A spraying drone's arm folds on an upright pin. This is the hinge half on the frame's side. x runs outward along the arm's axis from the split between the halves, and z is up.

- Arm end to hold: 40 mm diameter, x = −74 to −34, an M4 thread in each side at x = −67.
- Pin: 5 × 22 mm spring pin at x = 0, y = 17.5, centred on z = 0.
- Outer half: butts at x = 0. Its tongue is 12 mm thick with a 5.5 mm radius. Above and below the tongue it is cut away to an 8.5 mm radius round the pin, as room for lugs. It folds 135° towards +y, where a flat leaning 22.5° to its axis must meet a stop.
- Locking sleeve: pulls inboard-to-outboard on a 45° cone, 44 mm across at x = −14 and 48 at x = −12. Unlocked, its 44.2 mm bore slides back to x = −62.
- Clear way for cables: 25 mm.
- Load: 212 N upward, 326 mm outboard of the split.
- Wet, with crop chemicals. 1,600 a year.

Everything but the knuckle is round, so the part is turned from 7075-T6 bar and only the knuckle is milled. It is then black anodised, since this alloy pits if it is left bare in the wet and in crop chemicals.

The socket is 40 mm deep and bored to 40.2 mm for adhesive, with a screw hole in each side as back-up. The sleeve has to pass over it, which limits the outside to 44 mm and the wall to 1.9 mm. At the socket's floor the load gives 212 N × 360 mm = 76 N m. On 2,540 mm³ that is 30 MPa, which is low for this alloy.

The end face at x = 0 is the open stop. A flat leaning 22.5° stops the fold, since two such flats leave the 45° that remain after 135°.

The slot is 12.1 mm high, 0.05 mm clear on each side of the tongue, and leaves two lugs of about 5 mm. Both are reamed in one pass, so the pin runs true. Behind the 25 mm way the bore opens to 32 mm to save weight.

CAD program (CadQuery, mm):

```python
"""Inner hinge."""

import math
import cadquery as cq

TUBE_D = 40
SOCKET_D, SOCKET_BORE, SOCKET_DEEP = 44, TUBE_D + 0.2, 40
SPLIT = 424
INNER_L = 74
INNER_BOLT = SPLIT - 67
FOLD, PIN_Y, PIN_D, PIN_L = 135, 17.5, 5, 22
KNUCKLE_D, LUG_R, LUG_ROOT, LUG_ROOM, TONGUE_H = 48, 5.5, 3.2, 8.5, 12
SLOT_CUTTER, SLOT_PLAY = 40, 0.05
WAY_D, LIGHT_BORE, LIGHT_FROM = 25, 32, 14
CONE_X = -12
THREAD_D = 52


on_cone = lambda d: (CONE_X - (KNUCKLE_D - d) / 2, d)
INNER_OUTSIDE = [(-INNER_L, SOCKET_D - 2), (1 - INNER_L, SOCKET_D), on_cone(SOCKET_D), on_cone(KNUCKLE_D), (LUG_R, KNUCKLE_D)]
SLOT_ANGLE = math.radians((180 - FOLD / 2) / 2)
SLOT_WAY = cq.Vector(math.sin(SLOT_ANGLE), math.cos(SLOT_ANGLE), 0)  # out of the corner that carries the inner half's lugs
SLOT_CENTRE = cq.Vector(0, PIN_Y, 0) + SLOT_WAY * (SLOT_CUTTER / 2 - LUG_ROOM)


def hinge_bore(length):
    """From the socket's mouth to the split."""
    floor = length - SOCKET_DEEP
    return [(length, SOCKET_BORE + 1), (length - 0.5, SOCKET_BORE), (floor, SOCKET_BORE), (floor, LIGHT_BORE),
            (LIGHT_FROM + 3, LIGHT_BORE), (LIGHT_FROM, WAY_D), (-LUG_R, WAY_D)]


def knuckle(way):
    """Seen along the pin: the split face, the lug, and the flat that stops the fold. way: the side on which the half lies."""
    reach = 2 * INNER_L

    def at_lug_root(edge):
        c = edge.Center()
        return abs(math.dist((c.x, c.y), (0, PIN_Y)) - LUG_R) < 0.01 and way * c.x > -0.01

    lug = cq.Workplane("XY").center(0, PIN_Y).circle(LUG_R).extrude(THREAD_D, both=True)
    return (
        cq.Workplane("XY")
        .polyline([(0, -THREAD_D), (0, PIN_Y), (way * reach, PIN_Y + reach / math.tan(math.radians(FOLD / 2))), (way * reach, -THREAD_D)])
        .close()
        .extrude(THREAD_D, both=True)
        .union(lug)
        .edges("|Z")
        .filter(at_lug_root)
        .fillet(LUG_ROOT)
    )


section = INNER_OUTSIDE + [(-x, d) for x, d in hinge_bore(INNER_L)[::-1]]
lug_room = (
    cq.Workplane("XY", origin=(0, PIN_Y, PIN_L / 2))
    .circle(LUG_ROOM)
    .extrude(THREAD_D - PIN_L / 2)
)
slot = (
    cq.Workplane("XY")
    .center(SLOT_CENTRE.x, SLOT_CENTRE.y)
    .circle(SLOT_CUTTER / 2)
    .extrude(TONGUE_H / 2 + SLOT_PLAY, both=True)
)
pin_hole = cq.Workplane("XY").center(0, PIN_Y).circle(PIN_D / 2).extrude(PIN_L, both=True)
bolt_hole = cq.Workplane("XZ").center(INNER_BOLT - SPLIT, 0).circle(4.2 / 2).extrude(TUBE_D, both=True)

half = (
    cq.Workplane("XY")
    .polyline([(x, d / 2) for x, d in section])
    .close()
    .revolve(360, (0, 0, 0), (1, 0, 0))
    .intersect(knuckle(-1))
    .cut(lug_room)
    .cut(lug_room.mirror("XY"))
    .cut(slot)
    .cut(pin_hole)
    .cut(bolt_hole)
)

result = half
```
